The last gear of the drive turns a robot's wheel shaft. Datum: the edge of the circlip groove on that shaft, z toward the wheel.

The shaft seat is 15 mm across and ends in a shoulder at z = 18.5. A 5 × 5 × 16 key is centred at z = 9.5, its top 9.5 mm from the axis. The pinion has 17 teeth, module 0.8, 20 degrees, 39.6 mm away, from z = −1 to 12.5.

Room: another wheel passes at z = −1; the side plate's face is at z = 13.5, with a 40 mm hole round the shaft. Beyond z = 16.5 the hole narrows to 30 mm. The gear case allows a radius of 35.5 mm.

Torque is 8 N m continuous and 30 N m for five seconds, both ways, at up to 188 rpm in grease. The yearly need is 500, and weight counts.

A centre distance of 39.6 mm at module 0.8 means 82 teeth, 67.2 mm over the tips. At 30 N m they carry 30/0.0328 = 915 N. I give them 12 mm of width, all of it in mesh and 1.5 mm clear of the plate, and case-harden the gear in 16MnCr5.

Only the rim needs that width. A recess from the plate side leaves a 4 mm web and a rim 2.8 mm thick under the teeth. Six 15 mm holes lighten the web further.

The hub is 18.5 mm long, so it fills the space from circlip to shoulder and nothing else is needed to locate the gear. At 25 mm across it enters the 30 mm hole with 2.5 mm all round. The key takes 30/0.0075 = 4,000 N on 2 × 11 mm, about 180 MPa, which this steel bears. The keyway reaches 9.8 mm from the axis, 0.3 mm over the key. The bore is ground after hardening.

The model, in FreeCAD:

```python
"""Output gear."""

import math
import FreeCAD as App
import Part
from FreeCAD import Vector

SIDES = (1, -1)  # left, right


def polar(radius, degrees):
    return Vector(radius * math.cos(math.radians(degrees)), radius * math.sin(math.radians(degrees)), 0)


def ring_of(radius, count, start=0):
    return [polar(radius, start + 360 * k / count) for k in range(count)]


KEY_SEAT_D = 15
GEAR_KEY = (5, 16, 3)
KEYWAY = 9.8  # from the axis
OUTPUT_TEETH = 82
COARSE = 0.8
BACKLASH = 0.04
OUTPUT_L, OUTPUT_W, OUTPUT_WEB, OUTPUT_HUB_D, OUTPUT_RIM_D = 18.5, 12, 4, 25, 58
OUTPUT_HOLES, OUTPUT_HOLE_D = ring_of(20.75, 6, 30), 15


def gear_outline(module, teeth):
    """Involute teeth of 20 degrees, one of them on +X."""
    pitch = module * teeth / 2
    base, tip, root = pitch * math.cos(math.radians(20)), pitch + module, pitch - 1.25 * module

    def involute(r):
        return math.tan(math.acos(base / r)) - math.acos(base / r)

    def half(r):
        return math.degrees((math.pi * module / 2 - BACKLASH) / (2 * pitch) + involute(pitch) - involute(r))

    def at(r, side, k):
        return polar(r, 360 * k / teeth + side * half(r))

    left, right = SIDES
    edges = []
    for k in range(teeth):
        edges += [
            Part.Arc(at(root, right, k), at(pitch, right, k), at(tip, right, k)).toShape(),
            Part.LineSegment(at(tip, right, k), at(tip, left, k)).toShape(),
            Part.Arc(at(tip, left, k), at(pitch, left, k), at(root, left, k)).toShape(),
            Part.LineSegment(at(root, left, k), at(root, right, k + 1)).toShape(),
        ]
    return Part.Face(Part.Wire(edges))


def bore_mouths(gear, bore):
    return [e for e in gear.Edges
            if isinstance(e.Curve, Part.Circle) and e.isClosed() and math.isclose(e.Curve.Radius, bore / 2)]


gear = gear_outline(COARSE, OUTPUT_TEETH).extrude(Vector(0, 0, OUTPUT_W))
gear = gear.cut(Part.makeCylinder(OUTPUT_RIM_D / 2, OUTPUT_W, Vector(0, 0, OUTPUT_WEB)))
gear = gear.fuse(Part.makeCylinder(OUTPUT_HUB_D / 2, OUTPUT_L)).removeSplitter()
gear = gear.cut(Part.makeCylinder(KEY_SEAT_D / 2, OUTPUT_L))
gear = gear.makeChamfer(0.3, bore_mouths(gear, KEY_SEAT_D))
for hole in OUTPUT_HOLES:
    gear = gear.cut(Part.makeCylinder(OUTPUT_HOLE_D / 2, OUTPUT_L, hole))
gear = gear.cut(Part.makeBox(KEYWAY, GEAR_KEY[0], OUTPUT_L, Vector(0, -GEAR_KEY[0] / 2, 0)))

result = gear
Part.show(result)
```
